The top of our scrubbing robot opens for access to the tanks, and carries the touch screen and stop button. Datum: the middle of the rim it closes on; y forward, millimetres.

- Rim: 409 × 457, corners 72.
- Hinge leaves against the datum plane: screws at x ±42 and ±68, y 211; axis at y 232.
- Two stays, same plane: screws at x ±141 and ±167, y −143. They hold it open at 90°.
- Pane: 304 × 232 × 2, corners 12, at y −16. Under its middle a screen: glass 180 × 116 × 1.5, body 165 × 101, 13.5 deep.
- Stop button: 22.3 hole at y 195, panel up to 5 thick.

Up to 10 above the plane; the lid may hang 10 below, inside x ±178, y −185 to 115 with rear corners of 40, and forward of that only between x 130 and 178 on each side, to y 162. Someone will lean on the open edge with 60 N, which pulls each stay with 170 N. Splashes, daily use, 2,000 a year.

With 9 mm of height over the rim, this is a shallow tray turned upside down, 406 × 454 mm with 3 mm walls. It stands 1.5 mm inside the rim's outline all round. PC-ABS is tougher than plain ABS, and this lid gets dropped shut and leaned on.

The pane lies in a recess 2.8 mm deep, so its edge is 0.8 mm below the surface and protected. The recess has a closed floor, 2.7 mm thick, with an opening only for the screen's body. The screen's glass sits flush in that floor, so the pane is supported right across.

The stays pull near the rear, and the hinges hold at the front. 60 N × 459 mm over two stays with an 82 mm lever gives the 170 N each. Long ribs beside the stays lead that pull forward, cross ribs tie them together, and more ribs run back from each hinge screw. I estimate about 21 MPa in them, still to be tested. They are 2 mm thick or less, to keep sink marks on the top faint.

The hinge ribs run forward into the front wall too. The lid's front edge is crowned and slopes back toward the top, so ribs cut square at y 226 would stick out through it, by up to 1.4 mm at x ±42 and 2.1 mm at x ±68. All four are therefore trimmed to the edge's own form, and end inside the wall, 1 mm under the outer skin.

CAD program (CadQuery, mm):

```python
"""Lid. The origin is on the floor, 657 below the middle of the rim it closes on; y is forward and z up."""

import math
import cadquery as cq

SIDES = (-1, 1)
WALL = 3


def mirrored(*points):
    """Each point on the left, then on the right."""
    return [(side * p[0], *p[1:]) for p in points for side in SIDES]


END_CROWN, SIDE_CROWN = 2000, 12000
LID_Z, LID_TOP = 657, 666
LID_ROWS = ((LID_Z, 203, 227, 72), (661, 202.9, 226.9, 72), (664.5, 200, 224, 70), (LID_TOP, 193, 217, 64))
PANE_W = 304
PANE_L = 232
PANE_Y = -16
STOP_Y = 195
SCREEN = (165, 101, 2)
SCREEN_GLASS = (180, 116, 5)
SCREEN_Z = LID_TOP - 4.3
HINGE_X = 55
HINGE_Y = 232
LEAF_HOLES = (-13, 13)
MOVING_ROW = -21
STAY_X = 154
STAY_HEAD = cq.Vector(0, -143, 648)
HEAD_SCREWS = [(side * STAY_X + x, STAY_HEAD.y) for side in SIDES for x in LEAF_HOLES]


def copies(solid, points):
    """The solid at each of the points."""
    return cq.Workplane(obj=cq.Compound.makeCompound([solid.moved(cq.Location((x, y, 0))) for x, y in points]))


def cones(d, to, start, end, points):
    """Upright cones that end in the diameter "to"."""
    return copies(cq.Solid.makeCone(d / 2, to / 2, end - start, cq.Vector(0, 0, start)), points)


def pad(size, start, end, points, draft):
    """Rounded rectangles (width, height, radius) that narrow from start to end by the draft."""
    w, h, r = size
    less = abs(end - start) * math.tan(math.radians(draft))
    first = cq.Sketch().rect(w, h).vertices().fillet(r)
    last = cq.Sketch().rect(w - 2 * less, h - 2 * less).vertices().fillet(max(r - less, 0.5))
    solid = (
        cq.Workplane("XY")
        .placeSketch(first.moved(cq.Location((0, 0, start))), last.moved(cq.Location((0, 0, end))))
        .loft(ruled=True)
        .val()
    )
    return copies(solid, points)


def plan(z, half_w, half_l, r):
    """The body's plan: crowned ends and sides between four round corners."""
    x = half_w - r
    for _ in range(6):
        y = half_l - END_CROWN + math.sqrt((END_CROWN - r) ** 2 - x * x)
        x = half_w - SIDE_CROWN + math.sqrt((SIDE_CROWN - r) ** 2 - y * y)
    centre = cq.Vector(x, y)
    side, end = (
        centre + (centre - hub).normalized() * r
        for hub in (cq.Vector(half_w - SIDE_CROWN, 0), cq.Vector(0, half_l - END_CROWN))
    )
    quarter = [side, centre + cq.Vector(1, 1).normalized() * r, end]
    half = [*quarter, cq.Vector(0, half_l), *[cq.Vector(-p.x, p.y) for p in quarter[::-1]], cq.Vector(-half_w, 0)]
    points = [*half, *[p * -1 for p in half], side]
    outline = cq.Workplane("XY", origin=(0, 0, z)).moveTo(side.x, side.y)
    for k in range(1, 16, 2):
        outline = outline.threePointArc((points[k].x, points[k].y), (points[k + 1].x, points[k + 1].y))
    return outline.close().val()


def inset(rows, wall):
    """The rows of the room inside a cover that is shut above and open below."""
    normals = [cq.Vector(a[0] - b[0], b[1] - a[1]).normalized() for a, b in zip(rows, rows[1:])] + [cq.Vector(0, -1)]
    moves = [cq.Vector(-wall, -1)] + [(a + b) * (wall / (1 + a.dot(b))) for a, b in zip(normals, normals[1:])]
    return [(z + m.y, w + m.x, l + m.x, r + m.x) for (z, w, l, r), m in zip(rows, moves)]


def body(rows, wall=0):
    """The solid through rows of the plan, or with a wall the room inside it."""
    wires = [plan(*row) for row in (inset(rows, wall) if wall else rows)]
    return cq.Workplane(obj=cq.Solid.makeLoft(wires, True))


screws = [(side * HINGE_X + x, HINGE_Y + MOVING_ROW) for side in SIDES for x in LEAF_HOLES]
pane = [(0, PANE_Y)]

part = body(LID_ROWS).cut(body(LID_ROWS, WALL))
part = part.union(pad((PANE_W + 8, PANE_L + 8, 16), LID_TOP - 2, LID_TOP - 5.5, pane, 5))
part = part.cut(pad((PANE_W + 2, PANE_L + 2, 13), LID_TOP - 2.8, LID_TOP + 1, pane, -10))

w, h, r = SCREEN_GLASS  # the screen lies flush in the floor that carries the pane
part = part.union(pad((w + 7, h + 7, r + 3), LID_TOP - 5, SCREEN_Z - 2.7, pane, 5))
part = part.cut(pad((w + 1, h + 1, r), SCREEN_Z, LID_TOP, pane, -2))
part = part.cut(
    cq.Workplane("XY", origin=(0, PANE_Y, LID_Z))
    .rect(SCREEN[0] + 1, SCREEN[1] + 1)
    .extrude(LID_TOP - LID_Z)
    .edges("|Z")
    .fillet(2)
)
# IEC 60947-5-1 panel hole
part = part.cut(cq.Workplane("XY", origin=(0, STOP_Y, LID_Z)).circle(22.3 / 2).extrude(LID_TOP - LID_Z))
part = part.union(cones(7.2, 7.5, LID_Z, LID_TOP - 2, screws))

# ribs that carry the hinges' thrust and a blow on the button; they end in the front wall, 1 under its skin
ribs = pad((1.9, 124, 0.6), LID_TOP - 2.8, LID_Z, [(x, y - 47) for x, y in screws], 1)
part = part.union(ribs.intersect(body(LID_ROWS, 1)))

# seats of the stays, and ribs that lead their pull to the hinges
part = part.union(cones(7.2, 7.5, LID_Z, LID_TOP - 2, HEAD_SCREWS))
part = part.union(
    pad((40, 1.9, 0.6), LID_TOP - 2.9, LID_Z, mirrored((STAY_X, STAY_HEAD.y), (STAY_X, STAY_HEAD.y + 10)), 1)
)
inner, outer = STAY_X - 20, STAY_X + 20
for size, places in (
    ((2, 340), mirrored((inner, -12))),
    ((2, 316), mirrored((outer, 0))),
    ((2 * inner, 2), [(0, -179)]),
    ((2 * outer, 2), [(0, -156.5)]),
):
    part = part.union(pad((*size, 0.8), LID_TOP - 2.9, LID_Z - 10, places, 0.7))
part = part.cut(cones(2.9, 2.7, LID_Z, LID_Z + 7.6, screws + HEAD_SCREWS))

result = part
```
